The wheel body of a small soccer robot joins a tyre, a gear and two bearings. Distances are along the axle from the robot's middle.

- Bearings: 4 × 7 × 2.5, with flanges 8.2 × 0.6 that face away from each other. The flanges seat at 27.7 and 34.0.
- Gear: 2 thick, from 25.8 to 27.8, with a 12 mm bore and three M2x5 countersunk screws on a 9.3 mm radius. It must run true to the bearings.
- Tyre: 39 mm bore, from 28.3 to 35.3, bonded.
- The motor pinion, 4.5 across, turns 15.3 from the axle and ends at 27.8.
- Axle E-rings: 9 across, from 25.2 to 25.9; and 7 across, from 34.8 to 35.4, pushed on sideways with the wheel in place.
- A drop can put 640 N on the tyre.
- 600 a year, two for each robot.

Gear and bearings have to share one centre, and turning gives that for nothing: the gear's spigot, the tyre seat and the bearing bore are cut in one chucking. I use 6061 aluminium, which is light and takes the M2 threads.

The bore is 6.99 mm, a light press for the bearings, and runs straight through between the two flange seats. An 11.98 mm spigot, 1.2 long, centres the gear, and a 24 mm shoulder backs it. That shoulder stays 1 mm clear of the pinion's teeth, and the rim's back stands 0.5 mm beyond the pinion's end.

The web stays solid, so the drop load goes straight from rim to bearings. The three threads are 4 mm deep for the 3 mm that the screws reach past the gear.

On the outer face a dish, 17 across and 0.6 deep, lets the E-ring slide on sideways. A 9.5 mm recess in it takes the bearing's flange, and another on the inner side does the same.

The part in build123d (millimetres):

```python
"""Wheel. The axle lies along z; z = 0 is the hub face, 26.6 from the robot's middle, and z points outward."""

from math import cos, pi, sin
from build123d import *

FRAME_W = 50
SIDE_X = FRAME_W / 2
TYRE_W = 7
WHEEL_D, WHEEL_FACE_X = 39, 35.3
DISH_D, DISH_DEPTH, RECESS_D, RECESS_DEPTH = 17, 0.6, 9.5, 1.3  # the E-ring slides on across the dish
HUB_X, SHOULDER_D, SPIGOT_D, SPIGOT_PLAY = 26.6, 24, 12, 0.02
LEAD_IN = 0.3
GEAR_X, GEAR_W = 25.8, 2
GEAR_SCREW_R = 9.3
GEAR_SCREWS = 3
GEAR_TAP_DEPTH = 4
GEAR_DRILL_DEPTH = 5.5
FLANGE_T = 0.6
BEARING_BORE = 6.99  # N7, a light press; the flanges, the axle's shoulder, a shim and an E-ring hold the bearings along the axle
INNER_CLIP = (4, 9, 0.7)
WALL_PLAY = 0.2
CLIP_LAND = 1.2
INNER_CLIP_X = SIDE_X + WALL_PLAY
JOURNAL_X = INNER_CLIP_X + INNER_CLIP[2] + CLIP_LAND
SEAT_X = WHEEL_FACE_X - RECESS_DEPTH
BASE = (Align.CENTER, Align.CENTER, Align.MIN)


def wheel_profile():
    """(radius, z) of the wheel's outside, from the hub face at z = 0 to the outer face."""
    seat, back, face = GEAR_X + GEAR_W - HUB_X, WHEEL_FACE_X - TYRE_W - HUB_X, WHEEL_FACE_X - HUB_X
    spigot, rim = (SPIGOT_D - SPIGOT_PLAY) / 2, WHEEL_D / 2
    return [(spigot - LEAD_IN, 0), (spigot, LEAD_IN), (spigot, seat), (SHOULDER_D / 2, seat), (SHOULDER_D / 2, back),
            (rim - LEAD_IN, back), (rim, back + LEAD_IN), (rim, face - LEAD_IN), (rim - LEAD_IN, face)]


def wheel_hollow():
    """(radius, z) from the outer face down to the bearing bore."""
    face, floor, bore = WHEEL_FACE_X - HUB_X, SEAT_X - HUB_X, BEARING_BORE / 2
    return [(DISH_D / 2 + DISH_DEPTH, face), (DISH_D / 2, face - DISH_DEPTH), (RECESS_D / 2, face - DISH_DEPTH), (RECESS_D / 2, floor),
            (bore + LEAD_IN, floor), (bore, floor - LEAD_IN)]


def hub_hollow():
    """(radius, z) from the hub face down to the bearing bore."""
    floor, bore = JOURNAL_X + FLANGE_T - HUB_X, BEARING_BORE / 2
    return [(RECESS_D / 2, 0), (RECESS_D / 2, floor), (bore + LEAD_IN, floor), (bore, floor + LEAD_IN)]


def gear_screws():
    return [(GEAR_SCREW_R * cos(2 * pi * k / GEAR_SCREWS), GEAR_SCREW_R * sin(2 * pi * k / GEAR_SCREWS)) for k in range(GEAR_SCREWS)]


seat = GEAR_X + GEAR_W - HUB_X
with BuildPart() as wheel:
    with BuildSketch(Plane.XZ):
        Polygon(*wheel_profile(), *wheel_hollow(), *reversed(hub_hollow()), align=None)
    revolve(axis=Axis.Z)
    with Locations(*[(x, y, seat) for x, y in gear_screws()]):
        Cylinder(2 / 2, GEAR_TAP_DEPTH, align=BASE, mode=Mode.SUBTRACT)
        Cylinder(1.6 / 2, GEAR_DRILL_DEPTH, align=BASE, mode=Mode.SUBTRACT)

result = wheel.part
```
